One pin design should serve both the knee and the ankle of a powered leg: two per leg, four a year.

Measure from the joint's middle, plus toward the inner side. Bronze bushes of 12 mm bore sit in the outer link on both sides, from 15 to 24.5 mm at the knee and from 10 to 19.5 at the ankle, and that link's faces are at ±25; at the ankle these are the floors of round recesses, 17 mm wide and 1 mm deep, in faces at ±26. Between them turns a tongue with a 12 mm bore, 29.2 mm wide at the knee and 19.2 at the ankle. The pin must turn with it. An M3 set screw reaches it at +10.3 in the knee and at 0 in the ankle.

An angle sensor covers the plus end and reads a disc magnet, 6 x 3 mm, on the axis. It leaves room 17 mm wide out to 30.2. The minus end must be closed by something removable. Worst load is 5.9 kN across the knee's pin.

The knee's load decides the strength. Half of 5.9 kN acts on a lever of 19.75 - 7.3 = 12.45 mm, so bending is 37 N m and stress about 218 MPa in a 12 mm pin. That is close to the yield of annealed 303, so the bar should be cold drawn. I keep this stainless steel because it turns well and hardly disturbs the magnet's field.

The shank is 11.96 mm, to slide through bushes and tongue, and 50.8 mm long, which leaves 0.4 mm beyond each face. At the plus end a head, 15 x 4 mm, stops it and holds the magnet in a pocket 3 mm deep. The other end is tapped M5 for a washer and screw.

One milled flat, 5.4 mm from the axis, runs from -3 to +13.5. It catches the set screw in either joint, so both use the same pin.

CAD program (FreeCAD, mm):

```python
"""Joint pin."""

import math
import FreeCAD as App
import Part
from FreeCAD import Vector

Z = Vector(0, 0, 1)
PIN_D, PIN_HALF, PIN_HEAD_D, PIN_HEAD_H, PIN_TAP, PIN_DRILL = 11.96, 25.4, 15, 4, 11, 14
PIN_FLAT = 5.4
PIN_FLAT_SPAN = (-3, 13.5)
MAGNET_D, MAGNET_H = 6, 3


def turn(points):
    """Revolves a half section, given as (radius, z), about z."""
    corners = [Vector(r, 0, z) for r, z in points]
    face = Part.Face(Part.makePolygon(corners + corners[:1]))
    return face.revolve(Vector(0, 0, 0), Z, 360)


def hole(shape, at, along, d, depth, tip=False):
    """A hole from at. tip: it ends in a drill's 118 degree point."""
    shape = shape.cut(Part.makeCylinder(d / 2, depth, at, along))
    if tip:
        shape = shape.cut(Part.makeCone(d / 2, 0, d / 2 / math.tan(math.radians(59)), at + along * depth, along))
    return shape


def tapped(shape, at, along, d, pitch, thread, drilled):
    shape = hole(shape, at, along, d - pitch, drilled, tip=True)
    return hole(shape, at, along, d, thread)


def slab(x, y, z):
    """A box between two x, two y and two z."""
    return Part.makeBox(x[1] - x[0], y[1] - y[0], z[1] - z[0], Vector(x[0], y[0], z[0]))


def both(width):
    return (-width / 2, width / 2)


PIN_SECTION = [(0, -PIN_HALF), (PIN_D / 2 - 0.4, -PIN_HALF), (PIN_D / 2, 1 - PIN_HALF), (PIN_D / 2, PIN_HALF), (PIN_HEAD_D / 2, PIN_HALF),
               (PIN_HEAD_D / 2, PIN_HALF + PIN_HEAD_H - 0.4), (PIN_HEAD_D / 2 - 0.4, PIN_HALF + PIN_HEAD_H), (0, PIN_HALF + PIN_HEAD_H)]

part = turn(PIN_SECTION)
part = tapped(part, Z * -PIN_HALF, Z, 5, 0.8, PIN_TAP, PIN_DRILL)
part = hole(part, Z * (PIN_HALF + PIN_HEAD_H), Z * -1, MAGNET_D + 0.1, MAGNET_H)
part = part.cut(slab((PIN_FLAT, PIN_D), both(PIN_D), PIN_FLAT_SPAN))

result = part
Part.show(result)
```
